The cover closes a floor robot's right wheel housing from above and holds the wheel's swinging arm. Datum: robot centre, top face; x right, y rearward, z down.

- Chassis half: joins at z 43. Inside x 86.5–124.4, y −20.9 to 62.2; to y 76.8 where x < 109. Screws of 2.9 mm at (104, −28.2), (79.2, 25), (98, 84.1).
- Arm pivot: y −5, z 43; journals 28.4 mm inboard, 8.0 outboard.
- Tyre: 62 mm, x 90–106; raised, axis at y 43.6, z 47.2.
- Raised arm rests here: 6.6 mm boss at y 35.5, z 27.6, x 116.3–123.3; 24 N.
- Spring: 7 mm, 2.9 N, x 111.8, z 14, y −4.6 to a fixed loop at 41.4; hooked in last, from above.
- Switch: 5.8 × 6.5 × 12.8 at (120, 6.25), from z 8.6; lead to the rear.
- Leads cross above: stay below z 4.5.
- 60,000 a year.

The arm has journals at both ends, so it cannot be threaded into a closed housing. The joint therefore runs through the pivot: this cover holds the upper half of each bearing, with 0.2 mm of play, and three 2.5 mm ears screw it down.

It is an ABS moulding with 1.9 mm walls. The roof curves round the raised axle at 40 mm inside, which clears the tyre by 9 mm. Its top lies at z 5.2, under the leads.

The robot's weight comes in through the arm's boss. A rib 2.4 mm thick, tied to roof and outer wall, meets it.

The spring's fixed loop hangs in a 2 mm eye on a nose at the end of a post. A long window in the roof, about 7.4 mm wide, lets the spring be hooked in from above. The mould reaches the nose through the same window, so no slide is needed. A socket 3 mm deep places the switch with 0.2 mm of play; it opens downward, so glue holds the switch in it.

The part in CadQuery (millimetres):

```python
"""Right wheel cover."""

import math
import cadquery as cq

DRAFT = 0.6
SHUT_OFF = 3.0  # the lean of an edge along which a mould's halves shut on each other
ROOT_R = 0.8
SCREW_CLEAR = 3.1
RUNNING = 0.2
BODY_R = 150.0
WHEEL_PINION = (0.5, 10, 0.35)
FIRST_WHEEL, FIRST_PINION = (0.5, 46, -0.35), (0.6, 11, 0.35)
SECOND_WHEEL, SECOND_PINION = (0.6, 45, -0.35), (0.6, 12, 0.35)
AXLE_WHEEL = (0.6, 48, -0.35)
PIVOT_Y, PIVOT_Z, ARM_ANGLE, ARM_SWING = -5.0, 43.0, 13.2, 8.3
CASE_X = 107.3
CASE_SEAM = 9.0
CASE_SCREWS, CASE_BOSS_D = [(39.0, 18.8), (39.0, -18.8), (-6.0, 15.6)], 6.6  # along and across the arm
SLEEVE_D = 28.4
TRUNNION_D = 8.0
LUG_R = 29.0
LUG_Z = (3.0, 6.0)
HOUSING = [(86.5, -20.9), (124.4, -20.9), (124.4, 62.2), (109.0, 62.2), (109.0, 76.8), (86.5, 76.8)]
HOUSING_WALL, COVER_ROOF, EAR_T = 1.9, 5.2, 2.5
COVER_SCREWS = [((104.0, -28.2), 90), ((79.2, 25.0), 0), ((98.0, 84.1), -90)]  # place, way to the wall
WHEEL_SPRING_D = 7.0
WHEEL_SPRING_LENGTH = 46.0
EYE_D, WIRE_IN_EYE, NOSE, HOOK_POST = 2.0, 0.4, (5.0, 2.4), 4.0  # the spring's crossed loops hang in the eyes of two noses
DROP_SWITCH = (5.8, 6.5, 12.8)
DROP_AT = (120.0, 6.25)


def polar(r, angle, about=(0.0, 0.0)):
    return (about[0] + r * math.cos(math.radians(angle)), about[1] + r * math.sin(math.radians(angle)))


def turned(point, angle):
    return polar(math.hypot(*point), math.degrees(math.atan2(point[1], point[0])) + angle)


def lean(height, angle=DRAFT):
    return height * math.tan(math.radians(angle))


def outline(points, r, grow=0.0):
    wire = cq.Wire.makePolygon([cq.Vector(x, y, 0) for x, y in points], close=True)
    if grow:
        wire = wire.offset2D(grow, "intersection")[0]
    return cq.Sketch().face(wire).vertices().fillet(r)


def belt(plane, circles):
    """The outline of a belt round circles (centre, radius), which are listed anticlockwise."""
    pairs = list(zip(circles, circles[1:] + circles[:1]))
    ways = [math.degrees(math.atan2(b[1] - a[1], b[0] - a[0]) - math.acos((p - q) / math.dist(a, b))) for (a, p), (b, q) in pairs]
    path = cq.Workplane(plane).moveTo(*polar(circles[0][1], ways[0], circles[0][0]))
    for (_, (b, q)), way, onward in zip(pairs, ways, ways[1:] + ways[:1]):
        sweep = (onward - way) % 360
        path = path.lineTo(*polar(q, way, b)).threePointArc(polar(q, way + sweep / 2, b), polar(q, way + sweep, b))
    return path.close()


def centres(a, b):
    return a[0] * (a[1] + b[1]) / 2


def standing(size, at, tip, root, draft=DRAFT):
    """A boss, rib or pocket that has this size at its tip and widens to its root."""
    grow = 2 * lean(tip - root, draft)
    return cq.Workplane(origin=(*at, root)).rect(size[0] + grow, size[1] + grow).extrude(tip - root, taper=draft)


WHEEL_STAGES = [(WHEEL_PINION, FIRST_WHEEL), (FIRST_PINION, SECOND_WHEEL), (SECOND_PINION, AXLE_WHEEL)]
AXLE_AT = polar(sum(centres(*stage) for stage in WHEEL_STAGES), ARM_ANGLE)
CASE_BOSSES = [turned(at, ARM_ANGLE) for at in CASE_SCREWS]
SPRING_X, SPRING_Y, SPRING_Z = CASE_X + sum(LUG_Z) / 2, PIVOT_Y + WIRE_IN_EYE, PIVOT_Z - LUG_R
HOOK_Y = SPRING_Y + WHEEL_SPRING_LENGTH
POST_Y = HOOK_Y + WIRE_IN_EYE + EYE_D / 2 + 1


def bearing(d, x0, x1):
    """Seat of a wheel arm's sleeve or trunnion, half in the chassis and half in the cover."""
    return cq.Workplane("YZ", origin=(x0, PIVOT_Y, PIVOT_Z)).circle((d + RUNNING) / 2).extrude(x1 - x0)


def cover_side(t):
    """The wheel cover from the side: it clears the tyre when the arm is right in."""
    y, z = turned(AXLE_AT, -ARM_SWING)
    centre, front = (PIVOT_Y + y, PIVOT_Z + z), HOUSING[0][1] - HOUSING_WALL - 1
    r = centre[1] - COVER_ROOF - t
    circles = [((front + 10, COVER_ROOF + 10), 10 - t), (centre, r), ((centre[0] + 4, 70), r), ((front + 9, 70), 10 - t)]
    return belt("YZ", circles).extrude(BODY_R)


def hook_window():
    """The spring is hooked in through it, and the mould reaches through it to the nose."""
    tip = SPRING_Z - NOSE[1] / 2
    half = WHEEL_SPRING_D / 2 + 0.2 - lean(tip - COVER_ROOF - HOUSING_WALL, SHUT_OFF)
    y0, y1 = SPRING_Y - 9, POST_Y
    return standing((2 * half, y1 - y0), (SPRING_X, (y0 + y1) / 2), tip, COVER_ROOF - 1, SHUT_OFF)


def make_right_wheel_cover():
    roof, eye = COVER_ROOF + HOUSING_WALL, (SPRING_X, HOOK_Y + WIRE_IN_EYE)
    stop_y, stop_z = turned(CASE_BOSSES[1], -ARM_SWING)
    top = cq.Workplane(origin=(0, 0, PIVOT_Z))

    cover = top.placeSketch(outline(HOUSING, 2.2, HOUSING_WALL)).extrude(-PIVOT_Z, taper=DRAFT)
    cover = cover.intersect(cover_side(0))
    for at, way in COVER_SCREWS:
        middle = polar(4.5 / 2, way, at)
        cover = cover.union(cq.Workplane(origin=(*middle, PIVOT_Z - EAR_T)).slot2D(4.5 + 8, 8, way).extrude(EAR_T))

    # The hollow, rounded where its walls meet the roof
    hollow = top.placeSketch(outline(HOUSING, 1.5)).extrude(-PIVOT_Z, taper=DRAFT)
    hollow = hollow.intersect(cover_side(HOUSING_WALL))
    hollow = (
        hollow.edges("not(|X and <Z)")
        .filter(lambda e: e.BoundingBox().zmax < PIVOT_Z - EAR_T - 1)
        .fillet(ROOT_R)
    )
    cover = cover.cut(hollow)

    cover = cover.cut(bearing(SLEEVE_D, HOUSING[0][0] - 4, HOUSING[0][0] + 1.5))
    cover = cover.cut(bearing(TRUNNION_D, HOUSING[1][0] - 1.5, HOUSING[1][0] + 3.2))
    cover = cover.cut(top.pushPoints([at for at, _ in COVER_SCREWS]).circle(SCREW_CLEAR / 2).extrude(-EAR_T))

    # The spring's post, with its nose and eye
    post = (NOSE[0], HOOK_POST + 0.5)
    cover = cover.union(standing(post, (SPRING_X, POST_Y - 0.5 + post[1] / 2), SPRING_Z + NOSE[1] / 2, COVER_ROOF + 1.2))
    nose = (
        cq.Workplane(origin=(SPRING_X, (eye[1] + POST_Y) / 2, SPRING_Z - NOSE[1] / 2))
        .slot2D(POST_Y - eye[1] + NOSE[0] - 0.2, NOSE[0] - 0.2, 90)
        .extrude(NOSE[1])
    )
    cover = cover.union(nose).cut(hook_window())
    cover = cover.cut(cq.Workplane(origin=(*eye, SPRING_Z - NOSE[1])).circle(EYE_D / 2).extrude(2 * NOSE[1]))

    # The rib on which the robot rides, and the socket of the wheel-drop switch with the window for its lead
    x0, x1 = CASE_X + CASE_SEAM + 0.1, HOUSING[1][0] + 0.5
    rib_tip = PIVOT_Z + stop_z - CASE_BOSS_D / 2 - 0.01
    cover = cover.union(standing((x1 - x0, 2.4), ((x0 + x1) / 2, PIVOT_Y + stop_y), rib_tip, roof - 0.5))
    cover = cover.union(standing((DROP_SWITCH[0] + 2.8, DROP_SWITCH[1] + 2.8), DROP_AT, roof + 4.5, roof - 0.5))
    cover = cover.cut(
        cq.Workplane(origin=(*DROP_AT, roof + 1.5))
        .rect(DROP_SWITCH[0] + RUNNING, DROP_SWITCH[1] + RUNNING)
        .extrude(3)
    )
    window = (
        cq.Workplane(origin=(DROP_AT[0], DROP_AT[1] + 13, COVER_ROOF))
        .rect(5, 12)
        .extrude(HOUSING_WALL + 0.3)
        .edges("|Z")
        .fillet(1)
    )
    return cover.cut(window)


result = make_right_wheel_cover()
```
